- Carries an emergency stop station behind a window in a rail cart's side skirt.
- The station's box is 68 x 68 mm and 53 deep. Its front lies flush with the skirt's outer face.
- The skirt is 20 thick and 120 high; its window is 74 x 74, at mid-height.
- The station takes two M4 screws, at (-20, -27) and (20, 27) from its centre.
- Its cable comes from behind, on the centre line, through a tube 20 outside and 16 inside that ends at the pad's back.
- People hit the button hard: allow 1 kN.
- Dust and water mustn't collect behind the station.
- 400 a year.

The box is 53 mm deep and the skirt 20, so the station's back sits 33 mm behind the skirt. A U-shaped bracket bridges that: a 6 mm base with two legs, 39 mm deep overall, welded to the skirt's inner face. It is laser cut and folded from S235, with an inside radius of 8 mm.

At 110 mm wide, its legs stand 12 mm outside the window's edges. The U is 90 mm high and open above and below, so dirt falls through.

The 16 mm cable hole matches the tube's bore. A 1 kN blow on the 98 mm span makes 24.5 N m. Across the hole 74 mm of width is left, and the stress is 55 MPa. The 6 mm base also gives the M4 threads one and a half diameters, so no loose nuts are needed.

CAD program (FreeCAD, mm):

```python
"""Station pad. A U that stands behind the skirt's window. Its back lies on z = 0, centred on the station; y points up and z out through the window."""

import FreeCAD as App
import Part
from FreeCAD import Vector

DECK_W = 2000
LIP = 5  # the deck stands out over skirts and end plates
SKIRT_T = 20
SKIRT_IN = DECK_W / 2 - LIP - SKIRT_T
CONDUIT_T = 2
STATION_PAD, STATION_PAD_R = (110, 90, 6), 8
STATION_H = 53
STATION_SCREWS = [(-20, -27), (20, 27)]
STATION_X = SKIRT_IN + SKIRT_T - STATION_H - STATION_PAD[2]  # the pad's back
SLEEVE_PIPE_D = 20


def rounded_block(width, length, height, r, z=0):
    """A block that stands on z, centred in x and y; its two lower edges along y are rounded."""
    block = Part.makeBox(width, length, height, Vector(-width / 2, -length / 2, z))
    edges = [e for e in block.Edges if abs(e.CenterOfMass.z - z) < 1e-6 and abs(e.CenterOfMass.y) < 1e-6]
    return block.makeFillet(r, edges)


def folded_u(width, length, height, t, r):
    """A folded U, outside sizes; r is the inside radius of its bends."""
    outer = rounded_block(width, length, height, r + t)
    inner = rounded_block(width - 2 * t, length, height - t, r, t)
    return outer.cut(inner)


wide, high, thick = STATION_PAD
pad = folded_u(wide, high, SKIRT_IN - STATION_X, thick, STATION_PAD_R)
holes = [Part.makeCylinder(SLEEVE_PIPE_D / 2 - CONDUIT_T, thick + 2, Vector(0, 0, -1))]
for x, y in STATION_SCREWS:
    holes.append(Part.makeCylinder(4 / 2, thick + 2, Vector(x, y, -1)))  # M4

result = pad.cut(holes).removeSplitter()
Part.show(result)
```
